We need the shaft of a 5000 rpm servo motor. From the mounting face, its 19 j6 end projects 40 mm forward, with a 6 x 25 mm key and an M6 thread; a belt pulls 500 N at its middle, and peak torque is 19.8 N m.

Behind the face come a 20 x 14 mm bearing from 10 mm, held both ways, then a rotor core of 24 mm bore from 34.3 to 110.5 mm with a 2.28 mm ring at each end, all shrunk on. A brake hub of 20 mm bore follows from 113.6 to 128.4 mm, with a 6 x 12 mm key, a circlip sunk 1.5 mm in its end and up to 14.8 N m. Last are a 15 x 11 mm bearing from 161 mm and an encoder hub with an 8 mm bore, clamped by an M3 screw at 184 mm. The yearly number is 10,000.

C45 bar, turned, with keyways milled and seats ground between centres, is strong enough without hardening. At the front circlip groove, 19 mm across, the belt gives 500 x 30 / 673 = 22 MPa in bending and peak torque 15 MPa in shear. On the 15.5 mm circle left under the front keyway, torque gives 27 MPa.

The diameters fall from a 27 mm collar toward both ends, so every piece slides over smaller seats to its own. The collar stops the front bearing on one side and the rotor's first ring on the other. The rotor seat is 24.04 mm for the shrink fit, and both bearing seats are k6. Steps stop the brake hub and the rear bearing, and three DIN 471 grooves hold the front bearing, the hub and the rear bearing.

The tail is 7.98 mm, so the encoder slips on. Centres at both ends serve the grinding and lead into the M6 and M3 threads.

The part in CadQuery (millimetres):

```python
"""Shaft."""

import math
import cadquery as cq

LEAD_IN = 0.5
FRONT_BEARING = (20, 47, 14)  # 6204
FRONT_BEARING_AT = 10
REAR_BEARING = (15, 35, 11)  # 6202
REAR_BEARING_AT = 161
STACK_AT = 34.3
SHAFT_D, SHAFT_OUT, END_THREAD, END_TAP_DEPTH, END_DRILL_DEPTH = 19, 40, 6, 16, 20
KEY_WIDTH, KEY_LENGTH, KEY_AT, KEYWAY_WIDTH, KEYWAY_DEPTH = 6, 25, -22.5, 5.97, 3.5  # keyways P9
SEAT_OVER = 0.01  # k6 seats under the bearings
COLLAR_D = 27
SLEEVE_BORE = 24
SLEEVE_PRESS = 0.04
BALANCE_THICK = 2.28
HUB_SEAT_D = 20
HUB_AT = 113.6
HUB_LENGTH = 14.8
HUB_KEY_LENGTH = 12
HUB_RECESS = 1.5
TAIL_AT, TAIL_D, TAIL_END, TAIL_TAP_DEPTH, TAIL_DRILL_DEPTH = 174.6, 8, 184, 8.5, 10.5
CIRCLIPS = {20: (1.2, 19, 1.3, 4, 2.6, 2, 4, 3.6), 15: (1, 14.3, 1.1, 3.6, 2.2, 1.7, 3.4, 3.3)}


def turned(corners):
    """A solid of revolution about z from (radius, z) corners."""
    return cq.Workplane("XZ").polyline(corners).close().revolve(360, (0, 0, 0), (0, 1, 0))


def tapped_hole(d, pitch, tapped, drilled):
    """A blind tapped hole that runs from z = 0 toward -z."""
    core = (d - pitch) / 2
    return turned([(0, 0), (d / 2, 0), (d / 2, -tapped), (core, -tapped), (core, -drilled), (0, -drilled - core * math.tan(math.radians(20)))])


FRONT_SEAT_D, REAR_JOURNAL_D = FRONT_BEARING[0] + SEAT_OVER, REAR_BEARING[0] + SEAT_OVER
SLEEVE_SEAT_D, HUB_JOURNAL_D, TAIL_JOURNAL_D = SLEEVE_BORE + SLEEVE_PRESS, HUB_SEAT_D - 0.02, TAIL_D - 0.02
COLLAR_AT = FRONT_BEARING_AT + FRONT_BEARING[2]
COLLAR_END = STACK_AT - BALANCE_THICK
FRONT_GROOVE_AT, HUB_GROOVE_AT, REAR_GROOVE_AT = FRONT_BEARING_AT - CIRCLIPS[20][2], HUB_AT + HUB_LENGTH - HUB_RECESS, REAR_BEARING_AT + REAR_BEARING[2]
CIRCLIP_GROOVES = [(FRONT_BEARING[0], FRONT_GROOVE_AT), (HUB_SEAT_D, HUB_GROOVE_AT), (REAR_BEARING[0], REAR_GROOVE_AT)]  # ring, station
SHAFT_FRONT = [(SHAFT_D / 2 - 1, -SHAFT_OUT), (SHAFT_D / 2, 1 - SHAFT_OUT), (SHAFT_D / 2, 0), (FRONT_SEAT_D / 2, 0),
               (FRONT_SEAT_D / 2, COLLAR_AT), (COLLAR_D / 2 - LEAD_IN, COLLAR_AT), (COLLAR_D / 2, COLLAR_AT + LEAD_IN)]
SHAFT_REAR = [(COLLAR_D / 2, COLLAR_END), (SLEEVE_SEAT_D / 2, COLLAR_END), (SLEEVE_SEAT_D / 2, HUB_AT - 0.8), (SLEEVE_SEAT_D / 2 - 0.3, HUB_AT), (HUB_JOURNAL_D / 2, HUB_AT),
              (HUB_JOURNAL_D / 2, REAR_BEARING_AT - 0.3), (HUB_JOURNAL_D / 2 - 0.3, REAR_BEARING_AT), (REAR_JOURNAL_D / 2, REAR_BEARING_AT),
              (REAR_JOURNAL_D / 2, TAIL_AT - 0.3), (REAR_JOURNAL_D / 2 - 0.3, TAIL_AT), (TAIL_JOURNAL_D / 2, TAIL_AT), (TAIL_JOURNAL_D / 2, TAIL_END - LEAD_IN), (TAIL_JOURNAL_D / 2 - LEAD_IN, TAIL_END)]
SHOULDERS = [(FRONT_SEAT_D, COLLAR_AT, 0.6), (SLEEVE_SEAT_D, COLLAR_END, 0.5), (HUB_JOURNAL_D, HUB_AT, 0.5),
             (REAR_JOURNAL_D, REAR_BEARING_AT, 0.5), (TAIL_JOURNAL_D, TAIL_AT, 0.8)]  # diameter, station, fillet
HUB_KEY_AT = (HUB_AT + HUB_GROOVE_AT) / 2
KEYWAYS = [(KEY_AT, KEY_LENGTH, SHAFT_D), (HUB_KEY_AT, HUB_KEY_LENGTH, HUB_SEAT_D)]  # middle, length, shaft
FRONT_CENTRE_D, TAIL_CENTRE_D = 9, 4.6


def keyway_floor(middle, shaft):
    return cq.Plane(origin=(0, shaft / 2 - KEYWAY_DEPTH, middle), xDir=(0, 0, 1), normal=(0, 1, 0))


shaft = turned([(0, FRONT_CENTRE_D / 2 * math.sqrt(3) - SHAFT_OUT), (FRONT_CENTRE_D / 2, -SHAFT_OUT), *SHAFT_FRONT, *SHAFT_REAR,
                (TAIL_CENTRE_D / 2, TAIL_END), (0, TAIL_END - TAIL_CENTRE_D / 2 * math.sqrt(3))])
for d, station, radius in SHOULDERS:
    reach = d / 2 + 0.1
    root = cq.selectors.BoxSelector((-reach, -reach, station - 0.1), (reach, reach, station + 0.1), boundingbox=True)
    shaft = shaft.edges(root).fillet(radius)

for size, start in CIRCLIP_GROOVES:
    _, floor, width, *_ = CIRCLIPS[size]
    shaft = shaft.cut(cq.Workplane("XY", origin=(0, 0, start)).circle((size + 1) / 2).circle(floor / 2).extrude(width))

front_hole = tapped_hole(END_THREAD, 1, END_TAP_DEPTH, END_DRILL_DEPTH)
shaft = shaft.cut(front_hole.rotate((0, 0, 0), (1, 0, 0), 180).translate((0, 0, -SHAFT_OUT)))
shaft = shaft.cut(tapped_hole(3, 0.5, TAIL_TAP_DEPTH, TAIL_DRILL_DEPTH).translate((0, 0, TAIL_END)))

for middle, length, d in KEYWAYS:
    shaft = shaft.cut(cq.Workplane(keyway_floor(middle, d)).slot2D(length, KEYWAY_WIDTH).extrude(KEY_WIDTH))

result = shaft
```
